Two uprights carry a crossbar with cameras and a lidar over the deck of a field robot. Heights are from the deck's top face.

- Crossbar: 40 x 40 mm, with its underside at 295. It has a T-slot along that face with an 8.2 mm mouth and 4.3 mm lips, and slides on over screw heads.
- Deck, with the rail and plate below it: 14 mm thick together, with a 9 mm hole or larger on the upright's axis.
- Somebody may push the crossbar with 300 N along the robot, at height 315. Close to one upright, that one takes it all.
- Two 5 mm sensor leads climb one upright and should be guarded from branches.
- Either upright should fit on either side.
- Rain, sun and hosing.
- Twenty a year.

One upright may take the whole 300 N at 315 mm, so 94.5 Nm at the deck. I use a standard 40 x 40 T-slot profile in 6063, sawn to 295 mm and anodised. It matches the crossbar's width, and its open slots take the leads without any drilling. A 5 mm lead passes the 8.2 mm mouth and lies in a slot 12.3 mm deep. It could slip out the same way and catch on a branch, so a push-in cover strip, 70 mm long, shuts the mouth from 90 to 160 mm above the deck and keeps both leads in.

The profile's core is tapped M8 at both ends, so one screw from below holds the post to the deck and one on top holds the crossbar. With the post tipping on its edge, 20 mm from the axis, the lower screw carries 94.5 / 0.020 = 4,725 N.

The threads are 22 mm deep, nearly three diameters. Both ends are the same and the profile looks alike from all four sides, so any post fits anywhere.

The model, in build123d:

```python
"""Post."""

import math
from build123d import *

DECK_Z = 345
PROFILE, SLOT_W, SLOT_LIP, SLOT_INNER_W, SLOT_DEPTH, CORE_D = 40, 8.2, 4.3, 20, 12.3, 6.8  # T-slot profile 40 x 40, slot 8
BAR_Z = 660
POST_THREAD = 22
POST_L = BAR_Z - PROFILE / 2 - DECK_Z


def outline(corners, plane=Plane.XY):
    """A closed face through corners (x, y) or (x, y, fillet radius)."""
    points, ends, edges = [Vector(*c[:2]) for c in corners], [], []
    for k, here in enumerate(points):
        radius = corners[k][2] if len(corners[k]) > 2 else 0
        back, on = (points[k - 1] - here).normalized(), (points[(k + 1) % len(points)] - here).normalized()
        half = math.radians(back.get_angle(on)) / 2
        run = radius / math.tan(half)
        ends.append((here + back * run, here + (back + on).normalized() * (radius / math.sin(half) - radius) if radius else None, here + on * run))
    for (start, crown, end), following in zip(ends, ends[1:] + ends[:1]):
        if crown is not None:
            edges.append(Edge.make_three_point_arc(start, crown, end))
        if (following[0] - end).length > 1e-6:
            edges.append(Edge.make_line(end, following[0]))
    face = Face(Wire(edges))
    return plane * (face if face.normal_at().Z > 0 else -face)


def round_bar(d, start, end, at=((0, 0),), plane=Plane.XY, mode=Mode.ADD):
    """Cylinders along the plane's normal, from start to end."""
    with Locations(*(plane.location * Pos(u, v, (start + end) / 2) for u, v in at)):
        Cylinder(d / 2, abs(end - start), mode=mode)


def holes(d, start, end, at=((0, 0),), plane=Plane.XY):
    round_bar(d, start, end, at, plane, Mode.SUBTRACT)


def profile_section():
    """The outline of the T-slot profile and its four corner voids, as corners with radii."""
    h, lip, floor = PROFILE / 2, PROFILE / 2 - SLOT_LIP, PROFILE / 2 - SLOT_DEPTH
    slot = [(SLOT_W / 2, h, 0.5), (SLOT_W / 2, lip, 0.5), (SLOT_INNER_W / 2, lip, 0.5), (SLOT_INNER_W / 2, lip - 2.5, 0.5), (SLOT_W / 2 + 0.5, floor, 0.5)]
    side = [(h, h, 4), *slot, *((-x, y, r) for x, y, r in slot[::-1])]
    void = [(h - 7.5, h - 7.5, 0.5), (h - 2, h - 7.5, 0.5), (h - 2, h - 2, 2), (h - 7.5, h - 2, 0.5)]
    turns = [(1, 0), (0, 1), (-1, 0), (0, -1)]
    return [(x * c - y * s, x * s + y * c, r) for c, s in turns for x, y, r in side], [[(x * c - y * s, x * s + y * c, r) for x, y, r in void] for c, s in turns]


def profile_length(start, end):
    rim, voids = profile_section()
    with BuildPart() as bar:
        extrude(outline(rim, Plane.XY.offset(start)), end - start)
        extrude([outline(void, Plane.XY.offset(start)) for void in voids], end - start, mode=Mode.SUBTRACT)
        holes(CORE_D, start, end)
    return bar.part


with BuildPart() as post:
    add(profile_length(0, POST_L))
    holes(8, 0, POST_THREAD)
    holes(8, POST_L - POST_THREAD, POST_L)

result = post.part
```
